Where the pole enters the handle, a ring must ride on the handle's nose, carry the pole's bending and give the fingers something to twist. Datum: the ring's front face, measuring back in mm. The pole is a 14 mm square aluminium tube with 2 mm corners. It passes right through and must turn with the ring. Two opposite sides have 5 mm holes centred at 14.

The nose is in two halves, which the ring should hold together. It is 23.8 across at its front end, at 4, and grows evenly to 24.6 at 26, where it meets the handle's barrel, 29 across. Inside, the nose is bored to 20. The ring is pushed on along the tube from the front, after the handle is closed, and must stay put without tools. It carries about 100 N sideways, and hands may be wet. 200,000 a year.

This ring is a bearing, a clamp and a snap fit at once. Acetal suits all three: it slides well on nylon and springs back.

It is a cup moulded along its axis. The 3 mm end wall has a square hole 0.06 mm tight on the tube, which carries twist and bending. The cup's bore is 24.8 mm at its mouth and tapers by 1° a side with the nose, leaving 0.2 mm of play on the diameter. The outside tapers too, up to 29 mm at the handle. Left smooth, it would give wet fingers too little to twist, so 24 flutes run along it, 0.6 mm deep and 2.3 mm wide. They follow the taper and are open at the front edge, so that the mould draws off them forwards, and they end 3 mm short of the mouth. They leave 1.5 mm of the 2.1 mm wall.

Two fingers stand on the end wall, between the tube and the nose's bore. Their ramped barbs click into the tube's holes. Each finger is 4 mm wide at the root, about 1.7 mm thick and 9 mm long to the catch. It bends by 0.6 mm on the way down the tube, a strain of about 1.7%. The fingers taper 3° a side, so that the mould's two cores can shut against each other there.

The model, in CadQuery:

```python
"""Collar."""

from math import radians, tan
import cadquery as cq

DRAFT, RIB_DRAFT = 1, 0.6
SHUT_OFF = 3  # the lean of edges along which a mould's halves shut on each other
SLOPE = tan(radians(DRAFT))
RIB_SLOPE = tan(radians(RIB_DRAFT))
PLAY, SNUG, TIGHT = 0.2, 0.1, 0.06  # usual play, that on each side of a seat, and the interference of a moulding on the tube
TUBE_W, TUBE_R = 14, 2
COLLAR_L = 26
COLLAR_D = 29
COLLAR_EDGE = 1.5
SEAM = 0.4
COLLAR_END = 3
NOSE_D = 24.6
SNAP_AT, SNAP_W, SNAP_L, SNAP_T, BARB = 14, 4, 3.6, 1.5, 0.7
FLUTES, FLUTE_R, FLUTE_DEEP, FLUTE_END = 24, 1.5, 0.6, 3  # the flutes end that far short of the mouth


def snap_wedge(length, top):
    """The taper of the collar's fingers, from their roots on its end wall"""
    root = SNAP_W / 2
    end = root - (top - COLLAR_END) * tan(radians(SHUT_OFF))
    return (
        cq.Workplane("YZ")
        .polyline([(-root, COLLAR_END), (root, COLLAR_END), (end, top), (-end, top)])
        .close()
        .extrude(length / 2, both=True)
    )


face, catch, tip = TUBE_W / 2 + SNUG, SNAP_AT - SNAP_L / 2, SNAP_AT + SNAP_L / 2
lean = (catch - COLLAR_END) * RIB_SLOPE

collar = cq.Workplane(
    obj=cq.Solid.makeCone(COLLAR_D / 2 - COLLAR_L * SLOPE, COLLAR_D / 2, COLLAR_L - SEAM)
)
collar = collar.faces("<Z").edges().fillet(COLLAR_EDGE)
collar = collar.faces(">Z").edges().chamfer(SEAM)

# flutes for wet fingers follow the outside's taper, and are open to the front, where the mould draws off
front_r = COLLAR_D / 2 - COLLAR_L * SLOPE
flute = cq.Solid.makeCylinder(
    FLUTE_R,
    COLLAR_L - SEAM - FLUTE_END,
    pnt=cq.Vector(front_r - FLUTE_DEEP + FLUTE_R, 0, 0),
    dir=cq.Vector(SLOPE, 0, 1),
)
for k in range(FLUTES):
    turned = flute.rotate(cq.Vector(0, 0, 0), cq.Vector(0, 0, 1), (k + 0.5) * 360 / FLUTES)
    collar = collar.cut(cq.Workplane(obj=turned))

nose_r = (NOSE_D + PLAY) / 2
nose_l = COLLAR_L - COLLAR_END
bore = cq.Solid.makeCone(nose_r - nose_l * SLOPE, nose_r, nose_l, pnt=cq.Vector(0, 0, COLLAR_END))
collar = collar.cut(cq.Workplane(obj=bore))

# tight on the tube, but for the fingers' roots
tube = (
    cq.Workplane("XY")
    .rect(TUBE_W - TIGHT, TUBE_W - TIGHT)
    .extrude(COLLAR_END)
    .edges("|Z")
    .fillet(TUBE_R - TIGHT / 2)
)
roots = cq.Workplane("XY").rect(2 * face, SNAP_W).extrude(COLLAR_END)
collar = collar.cut(tube.union(roots))

# two fingers with ramped barbs click into the tube's holes
fingers = (
    cq.Workplane("XZ")
    .polyline([
        (face, COLLAR_END), (face + SNAP_T + 2 * lean, COLLAR_END), (face + SNAP_T, tip), (face + lean, tip),
        (face - BARB, catch + BARB), (face - BARB, catch), (face - lean, catch),
    ])
    .close()
    .extrude(SNAP_W, both=True)
    .mirror("YZ", union=True)
    .intersect(snap_wedge(COLLAR_D, COLLAR_L))
)

result = collar.union(fingers)
```
